The inner half of a robot's left arm, 35,000 a year, joins the arm to its shoulder and holds two obstacle sensors at the front edge, 30 mm above and 162 mm below the shoulder axis, and a light. Measured inward from the outer cover's plane, a steel hub with a 20 mm barrel has a 38 x 3 mm flange from 20 to 17 mm, with four 3.2 mm holes on a 14.5 mm radius and three notches 2.3 mm wide in its edge; the hub's set screw, at 23.5 mm, is reached from behind, and the joint passes a 49 mm hole in the body. It swings from 90 degrees back to 180 degrees forward and up, and stops just beyond against a fixed rib above the shaft, 4 mm thick and 22 mm in radius, which ends 41 mm inward; a clutch slips at 1.9 N m, but a stop takes 5.6 N m by hand.

Torque is the main problem, because four screws in plastic would work loose. Three ribs narrow from 2.6 mm at the root to about 2.3 mm and wedge in the flange's notches. Each takes 1.9 N m/(3 × 17 mm) = 37 N.

The part is moulded in ABS, 2.8 mm thick and 18 mm deep at the shoulder axis, and painted silver. Toward the tip its depth falls to about 12.5 mm, and its flat side thins to 2 mm. A 45 mm cup reaches 36 mm inward through the body's hole, with a 5 mm hole at the back for the hexagon key. From the cup's floor a curved lug, 18 to 22 mm in radius, runs on another 17 mm and overlaps the fixed rib by 12 mm. It stops the arm 3° past each end. Its inner corner meets the rib first, so it bears 5.6 N m/18 mm = 311 N.

A thin tongue round the edge locates the cover, and three wells take its screws. A wall behind the middle of each sensor window keeps the emitter's light from the receiver.

The lower window sets the length of both. The arm is so thin there that the skin lies 10.9 mm inward at the window's back: the slot of a 13 mm window, 13.1 mm long, would break through the corner, the window's end would stand out by 2 mm, and a gap behind it would open into the arm. Both slots therefore end 9.6 mm inward, which leaves 10.9 - 9.6 = 1.3 mm of wall at the lower window's back. The windows' designer is asked to shorten both windows from 13 to 9.5 mm. The lower one's rounded end still stands about 1 mm proud where the corner curves away, but its back is let in by 1.1 mm. The sensors, which look out between 1 and 8 mm inward, still see through.

The model, in build123d:

```python
"""Left flipper shell. The origin lies where the shoulder axis meets the outer cover's plane; x points outward, so inward is -x, y points back and z up.
FLIPPER_X, COLLAR_X, HUB_X and HUB_SCREW_X count from the robot's centre plane, 189 mm further in."""

import math
from functools import cache
from build123d import *

WALL = 3
FLIPPER_WALL = 2.8
STEP = 1.5  # posts and wells end so far under the outer face
BOND = 0.1  # gap round a sensor window, for the glue
FLIPPER = [(46, 90), (18, 92), (-24, 72), (-64, 52), (-73, 24), (-64, -40), (-48, -115), (-32, -178), (-16, -218), (22, -228), (54, -208), (72, -146), (80, -70), (76, 8), (62, 62)]
FLIPPER_X, FLIPPER_IN, FLIPPER_OUT = 189, 18, 20  # parting plane, depth of the inner half and of the cover
FLIPPER_TAPER = 1 / 700  # it thins toward the tip
HUB_D = 46
FLIPPER_WINDOWS = [30, -162]  # z from the shoulder axis
PEG_HOLE = 2.5
FLIPPER_PEG = (-9, 0)
COLLAR_X = 151
HUB_X = 153
SHOULDER_RANGE = (-90, 180)
OVERRUN = 3
STOP_R, STOP_RIB, STOP_LUG = 22, 4, 17
BARREL_D, BARREL_L, FLANGE_D, FLANGE_T, FLANGE_SCREW_R = 20, 18, 38, 3, 14.5  # a flipper's steel hub
HUB_RIB, HUB_RIB_TURNS, HUB_SCREW_X, HUB_ACCESS_D = 2.3, (90, 180, 270), 165.5, 5  # its set screw lies in the gap between torso and flipper
COVER_SCREWS = [(-38, 22), (38, 30), (10, -48)]


def faired(corners, each, closed=True):
    """Points on the fair curve that the corners pull on, so many to each corner."""
    c = [Vector(p) for p in corners]
    c = [c[-1], *c, *c[:2]] if closed else [c[0] * 2 - c[1], *c, c[-1] * 2 - c[-2]]
    spots = [(i, k / each) for i in range(len(c) - 3) for k in range(each)] + ([] if closed else [(len(c) - 4, 1)])
    blend = lambda v, t: v[0] * (1 - t) ** 3 + v[1] * (3 * t**3 - 6 * t * t + 4) + v[2] * (-3 * t**3 + 3 * t * t + 3 * t + 1) + v[3] * t**3
    columns = list(zip(*c))
    return [Vector(*(blend(v[i:i + 4], t) * (1 / 6) for v in columns)) for i, t in spots]


def loop(points):
    return Wire([Edge.make_spline(points, periodic=True, parameters=list(range(len(points) + 1)))])


def halved_loop(points):
    """A loop in two arcs, which meet without a kink."""
    at = lambda k: points[k % len(points)]
    way = lambda k: ((at(k + 1) - at(k - 1)) * 8 - at(k + 2) + at(k - 2)) / 12
    spans = [range(len(points) // 2 + 1), range(len(points) // 2, len(points) + 1)]
    return Wire([Edge.make_spline([at(k) for k in span], tangents=[way(span[0]), way(span[-1])], parameters=list(span), scale=False) for span in spans])


def sunk(point, along, across, depth, axis):
    """A point of a section, moved within the section until it lies depth under the surface."""
    normal = along.cross(across).normalized()
    flat = normal - axis * normal.dot(axis)
    return point - flat * (depth / flat.dot(flat))


def sunk_ring(ring, ahead, depth, axis):
    return [sunk(p, ring[(k + 1) % len(ring)] - ring[k - 1], ahead[k] - p, depth, axis) for k, p in enumerate(ring)]


X, Y, Z = Vector(1, 0, 0), Vector(0, 1, 0), Vector(0, 0, 1)


def sewn(*parts):
    return Solid(Shell([f for part in parts for f in part.faces()])).fix()


def flipper_ring(inset, x):
    ring = faired([(x, y, z) for y, z in FLIPPER], 3)
    return sunk_ring(ring, [p + X for p in ring], inset, X)


@cache
def flipper_body(side, depth=0, rebate=0):
    """The flat inner half (side -1) or the crowned cover (side 1) of the left flipper, from its parting plane or from the floor of a rebate."""
    high = FLIPPER_OUT if side > 0 else FLIPPER_IN
    # inset of the edge, share of the way to the middle, height
    corners = [(0, 0, 0), (0.4, 0, 6), (2, 2, 12), (5, 18, 16), (6, 50, 20), (6, 82, high)] if side > 0 else [(0, 0, 0), (0.3, 0, 6), (1, 0, 12), (4.5, 0, high - 1.4), (11, 0, high)]
    middle = Vector(0, 10, -30)
    rings = [[p + (middle + X * p.X - p) * (c.Y / 100) for p in flipper_ring(c.X, side * c.Z)] for c in faired(corners, 5 if side > 0 else 6, closed=False) if c.Z > rebate - 0.6]
    sections = []
    for k, ring in enumerate(rings):
        before, after = rings[max(k - 1, 0)], rings[min(k + 1, len(rings) - 1)]
        normals = [(ring[(i + 1) % len(ring)] - ring[i - 1]).cross(after[i] - before[i]).normalized() * side for i in range(len(ring))]
        level = {0: rebate or -side * depth / 3, len(rings) - 1: side * (high - depth)}.get(k)
        points = [p - n * depth for p, n in zip(ring, normals)]
        sections.append([Vector((p.X if level is None else level) * (1 + p.Z * FLIPPER_TAPER * (side < 0)), p.Y, p.Z) for p in points])
    return Solid.make_loft([halved_loop(s) if side > 0 else loop(s) for s in sections])


SUB = Mode.SUBTRACT


def plane(origin, normal, x=None):
    normal = Vector(normal)
    return Plane(origin, x or (Y if abs(normal.X) > 0.9 else X), normal)


def heading(bearing):
    return Vector(math.sin(math.radians(bearing)), -math.cos(math.radians(bearing)), 0)


def outline(corners, grow=0):
    """A face through corners (u, v) or (u, v, radius), grown all round."""
    with BuildSketch() as s:
        turn = sum(a[0] * b[1] - a[1] * b[0] for a, b in zip(corners, [*corners[1:], corners[0]]))
        Polygon(*[c[:2] for c in corners][::1 if turn > 0 else -1], align=None)
        for radius in dict.fromkeys(c[2] for c in corners if c[2:] and c[2]):
            vertices = s.vertices()
            fillet([min(vertices, key=lambda v: math.dist((v.X, v.Y), c[:2])) for c in corners if radius in c[2:]], radius)
        if grow:
            offset(amount=grow, kind=Kind.INTERSECTION)
    return s.face()


def oblong(u, v, w, h, r=0):
    with BuildSketch() as s:
        with Locations((u, v)):
            if 2 * r == w == h:
                Circle(r)
            elif 2 * r == min(w, h):
                SlotOverall(max(w, h), min(w, h), rotation=90 * (h > w))
            elif r:
                RectangleRounded(w, h, r)
            else:
                Rectangle(w, h)
    return s.face()


def prism(face, on, start, end):
    return Solid.extrude(on.offset(start) * face, on.z_dir * (end - start))


def cone(at, way, d, length, draft=0):
    """A round post or pin from a point, which widens by its draft."""
    if not draft:
        return Solid.make_cylinder(d / 2, length, plane(at, way))
    return Solid.make_cone(d / 2, d / 2 + length * math.tan(math.radians(draft)), length, plane(at, way))


def holes(spots, way, d, depth):
    """Holes that reach so deep to both sides of their points."""
    return [cone(Vector(p) - Vector(way) * depth, way, d, 2 * depth) for p in spots]


def common(a, b):
    return max(ShapeList(a.intersect(b)).solids(), key=lambda s: s.volume)


def reach_of(at, way, body):
    """How far a point inside a body lies from its skin."""
    return max((p - Vector(at)).dot(way) for p, _ in body.find_intersection_points(Axis(at, way)))


def bosses(tips, way, within, screw=2.9):
    """Screw bosses from their tips to the wall, and their pilot holes."""
    posts = [common(cone(p, way, 2.2 * screw, 70, 0.7), within) for p in tips]
    pilots = [cone(p, way, round(0.83 * screw, 1), min(reach_of(p, way, within) - 1.5, 8.5 * screw), -0.55) for p in tips]
    return posts, pilots


def wells(floors, way, within, d, hole):
    """Sunk screw seats from their floors out to the wall, and their bores."""
    tubes = [common(cone(p, way, d + 4, 140, 1), within) for p in floors]
    return tubes, [*(cone(Vector(p) + way * WALL, way, d, 140, 1) for p in floors), *(holes(floors, way, hole, WALL + 1) if hole else [])]


def rib(on, corners, thick):
    """A rib through corners (x, z) of a frame. It is so thick at its highest corner, and has draft from there down."""
    top = max(z for _, z in corners)
    a, b = ([on.from_local_coords((x, s * (thick / 2 + (top - z) * math.tan(math.radians(0.6))), z)) for x, z in corners] for s in (-1, 1))
    return sewn(*(Face(Wire.make_polygon(side)) for side in (a, b, *([a[k - 1], a[k], b[k], b[k - 1]] for k in range(len(a))))))


def sector(inner, outer, middle, half):
    with BuildSketch() as s:
        Circle(outer)
        Circle(inner, mode=SUB)
        add(outline([(0, 0), *(tuple(heading(90 + middle + k * half) * 2 * outer)[:2] for k in (-1, 1))]), mode=Mode.INTERSECT)
    return s.face()


HUB_FLOOR = HUB_X - FLIPPER_X
FLANGE_TIPS = [Vector(COLLAR_X + BARREL_L - FLIPPER_X, FLANGE_SCREW_R, 0).rotate(Axis.X, 45 + 90 * k) for k in range(4)]
HUB_ACCESS = Vector(HUB_SCREW_X - FLIPPER_X, HUB_D / 2, 0)
COVER_TIPS = [Vector(0, y, z) for y, z in COVER_SCREWS]
WINDOW_L, WINDOW_W = 9.5, 9  # at the lower window's back the skin lies only 10.9 inward
STOP_TURN = sum(SHOULDER_RANGE) / 2 - 90


@cache
def flipper_edge(z):
    """A plane on the flipper's front edge at the parting: z points out of the edge, x along the shoulder axis."""
    edge = loop(flipper_ring(0, 0))
    _, spot = min((abs(p.Z - z) + max(p.Y, 0), k / 600) for k in range(600) for p in [edge @ (k / 600)])
    return Plane(edge @ spot, X, (edge % spot).cross(X))


def flipper_seats():
    """Where the two obstacle sensors and the lamp are screwed on."""
    edges = [flipper_edge(z) for z in FLIPPER_WINDOWS]
    return [*(Plane(e.from_local_coords((-1, -12, -13)), e.y_dir, X) for e in edges), Plane((-1, 24, -72), -Z, X)]


def flipper_rim(shallow, deep, x0, x1):
    return Solid.extrude(Face(loop(flipper_ring(shallow, x0)), [loop(flipper_ring(deep, x0))]), X * (x1 - x0))


def window_shape(grow):
    return outline([(-WINDOW_L - grow, -WINDOW_W / 2 - grow, 4), (grow * 40, -WINDOW_W / 2 - grow - 0.2), (grow * 40, WINDOW_W / 2 + grow + 0.2), (-WINDOW_L - grow, WINDOW_W / 2 + grow, 4)])


@cache
def make_left_flipper_shell(pierced=True):
    within, post = flipper_body(-1, STEP), FLANGE_TIPS[0].X - HUB_FLOOR - WALL
    tubes, bores = wells(COVER_TIPS, -X, within, 7, 3.2)
    pegs = [s.from_local_coords(FLIPPER_PEG) for s in flipper_seats()[:2]]
    posts, pilots = bosses([*(s.origin for s in flipper_seats()), *pegs], -X, within)
    # A wall from each sensor to its window keeps the emitter's light from the receiver
    dividers = [common(rib(Plane(e.origin, e.z_dir, X), [(-3.2, -0.5), (-3, -FLIPPER_IN), (-8.9, -FLIPPER_IN), (-8.7, -0.5)], 1.2), within) for e in map(flipper_edge, FLIPPER_WINDOWS)]
    with BuildPart() as p:
        add(flipper_body(-1))
        add(cone((HUB_FLOOR, 0, 0), X, HUB_D - 1, -HUB_FLOOR - 10, 1.5))
        add([flipper_body(-1, FLIPPER_WALL), cone((HUB_FLOOR + WALL, 0, 0), X, HUB_D - 1 - 2 * FLIPPER_WALL, -HUB_FLOOR, 1.5)], mode=SUB)
        add(holes([X * HUB_FLOOR], X, BARREL_D + 0.2, WALL + 1), mode=SUB)
        with BuildSketch(Plane.YZ.offset(HUB_FLOOR + WALL - 0.5)):  # ribs that wedge in the notches of the hub's flange and take its torque
            add([oblong(FLANGE_D / 2 - 0.6, 0, 5.6, HUB_RIB + 0.3).rotate(Axis.Z, turn) for turn in HUB_RIB_TURNS])
        extrude(amount=post + FLANGE_T + 0.5, taper=0.6)
        add([cone(v, -X, 6.4, post + 0.5, 0.7) for v in FLANGE_TIPS])
        add([cone(v, -X, 2.4, post, -0.55) for v in FLANGE_TIPS], mode=SUB)
        low, high = SHOULDER_RANGE
        stop = math.degrees(math.asin(STOP_RIB / 2 / (STOP_R - 4)))
        with BuildSketch(Plane.YZ.offset(HUB_FLOOR + 0.5)):  # the stop lug
            add(sector(STOP_R - 4, STOP_R, STOP_TURN, 180 - (high - low) / 2 - OVERRUN - stop))
        extrude(amount=-STOP_LUG - 0.5, taper=1)
        add(flipper_rim(1.6, FLIPPER_WALL - 0.15, -0.5, 2))
        add([*tubes, *posts])
        add([*bores, *pilots, *holes(pegs, X, PEG_HOLE, 2.5), *(prism(window_shape(BOND), flipper_edge(z), -5, 3) for z in FLIPPER_WINDOWS)], mode=SUB)
        add(dividers)
        if pierced:
            add(holes([HUB_ACCESS], Y, HUB_ACCESS_D, 5), mode=SUB)
    return p.part


result = make_left_flipper_shell()
```
